Inside a dispensing head, this shaft turns a mixing rotor at 3,000 rpm, with a peak of 0.95 N m. Heights are from the mixing chamber's roof. The rotor hangs below; its upper face, with an M5 thread 12 mm deep, is at -1.5 mm. A 6 mm shaft seal sits at 0 to 4 mm, a 6 mm bronze bush at 45 to 55, and a ball bearing of 6 mm bore at 76 to 81, located both ways by snap rings in 5.6 x 0.8 mm grooves. The drive is a slot, 3.1 mm wide, from 84 to 89.2 mm. At 24 mm a 4 mm side hole lets a pin hold the shaft while the rotor is unscrewed. Chamber pressure reaches 40 bar, and the glue is abrasive. Sixty a year.

Forty bar on a 6 mm shaft push it up with 113 N, so the bearing must hold it lengthwise. The two snap-ring grooves enclose its 5 mm width; the groove shoulder carries 113 N on 3.5 mm², about 33 MPa.

The bearing seat is a full 6 mm. The plain lengths above and below it are 5.98 mm, so the shaft slides through the bush and turns freely there. At the bottom 8.5 mm of M5 screw into the rotor, which seats on the shoulder above. The relief between them, 3.8 mm across, is the thinnest round section: 0.95 N m give 88 MPa in torsion. The shaft goes in from above, and a square edge on the shoulder would cut the seal's lip. A full lead-in would take away the rotor's seat, which is only 0.5 mm wide. So the edge is rounded by 0.1 mm, which leaves 0.4 mm of seat. For fitting, a smooth tapered cap, 5.95 mm across, is screwed on the M5 up to the shoulder, and taken off from below before the rotor goes on.

At the top two flats leave a tongue 3 mm thick and 5 mm long for the slot. The snap rings' play lets the shaft rise about 0.2 mm. With 7.2 mm above the upper groove, tongue included, the root would lie at 84 mm, level with the slot's mouth, and the 113 N would then bear on the drive instead of the bearing. So that length is 6.7 mm, and the root lies at 83.5 mm. That gives 0.5 mm of air at the root and 0.7 mm at the tip, and keeps 4.5 mm of tongue in the slot. A 2.5 mm cross hole, 36 mm from the lower end, lines up with the side hole for the holding pin.

Filler would score a soft shaft under its seal, so it is 420, turned, hardened under seal and bush, and ground.

The part in build123d (millimetres):

```python
"""Mixer shaft, upright from its lower end, which lies 12 mm below the mixing chamber's roof.

WEEP_Z and COUPLING_Z count from a level 152 mm below that roof.
"""

import math
from build123d import *

X = Vector(1, 0, 0)
Z = Vector(0, 0, 1)
CUT = Mode.SUBTRACT
EDGE = 0.4
SEAL_EDGE = 0.1  # round on the rotor's shoulder, which passes the seal's lip
SLIP = 0.02
WEEP_Z = 176
TOMMY_D = 2.5
MIXER_D = 6
MIXER_BEARING = (6, 13, 5)
COUPLING_Z = 236
MIXER_TANG = (3, 5)
TANG_GAP = 0.5  # air between the tongue's root and the coupling
MIXER_RUN = MIXER_D - SLIP  # f7 in bush and seal
SHAFT_RING = (5.6, 0.8)
MIXER_SHAFT = [(5, 8.5), (3.8, 2), (MIXER_RUN, 76.7), SHAFT_RING, (MIXER_D, MIXER_BEARING[2]), SHAFT_RING, (MIXER_RUN, 7.2 - TANG_GAP)], []


def place(origin, z=Z, x=None):
    return Location(Plane(origin, x_dir=x, z_dir=z))


def both(size):
    return -size / 2, size / 2


def block(x, y, z, mode=Mode.ADD):
    """A box between two values on each axis."""
    with Locations((sum(x) / 2, sum(y) / 2, sum(z) / 2)):
        Box(abs(x[1] - x[0]), abs(y[1] - y[0]), abs(z[1] - z[0]), mode=mode)


def rod(d, length, start=(0, 0, 0), way=Z, mode=Mode.ADD):
    with Locations(place(start, way)):
        Cylinder(d / 2, length, align=(Align.CENTER, Align.CENTER, Align.MIN), mode=mode)


def hole(d, depth, start=(0, 0, 0), way=Z):
    rod(d, depth, start, way, CUT)


def span(turned):
    return sum(step[-1] for step in turned[0])


def contour(steps, inside=False):
    """(radius, z) along a stack of diameters. Ends and shoulders get a lead-in; the flanks of grooves stay square."""
    z, points, sign = 0, [], -1 if inside else 1
    ends = [(s[0], s[-2]) for s in steps]
    groove = [0 < k < len(steps) - 1 and steps[k][-1] <= 3 and sign * ends[k - 1][1] > sign * ends[k][0] < sign * ends[k + 1][0] for k in range(len(steps))]
    for k, (first, last) in enumerate(ends):
        for d, at, way, j in ((first, z, 1, k - 1), (last, z + steps[k][-1], -1, k + 1)):
            proud = not 0 <= j < len(steps) or sign * (d - ends[j][way > 0]) > 2.4 * EDGE and not groove[j] and ends[j][0] > 0
            lead = [(d / 2 - sign * EDGE, at), (d / 2, at + way * EDGE)][::way] if proud and d and first == last else [(d / 2, at)]
            points += [p for p in lead if not points or math.dist(p, points[-1]) > 1e-6]
        z += steps[k][-1]
    return points


def turn(turned, mode=Mode.ADD):
    outside, inside = turned
    with BuildSketch(Plane.XZ) as half:
        Polygon(*contour(outside), *(contour(inside, True) or [(0, 0), (0, span(turned))])[::-1], align=None)
    revolve(half.sketch, Axis.Z, mode=mode)


with BuildPart() as shaft:
    turn(MIXER_SHAFT)
    shoulder_z = sum(step[-1] for step in MIXER_SHAFT[0][:2])
    fillet([e for e in shaft.edges().filter_by(GeomType.CIRCLE) if abs(e.center().Z - shoulder_z) < 0.01 and e.radius > 2.5], SEAL_EDGE)
    hole(TOMMY_D, MIXER_D, (-MIXER_D / 2, 0, span(MIXER_SHAFT) + TANG_GAP - MIXER_TANG[1] - COUPLING_Z + WEEP_Z), X)
    for side in (-1, 1):
        block(both(MIXER_D), (side * MIXER_TANG[0] / 2, side * MIXER_D), (span(MIXER_SHAFT) - MIXER_TANG[1], span(MIXER_SHAFT)), CUT)

result = shaft.part
```
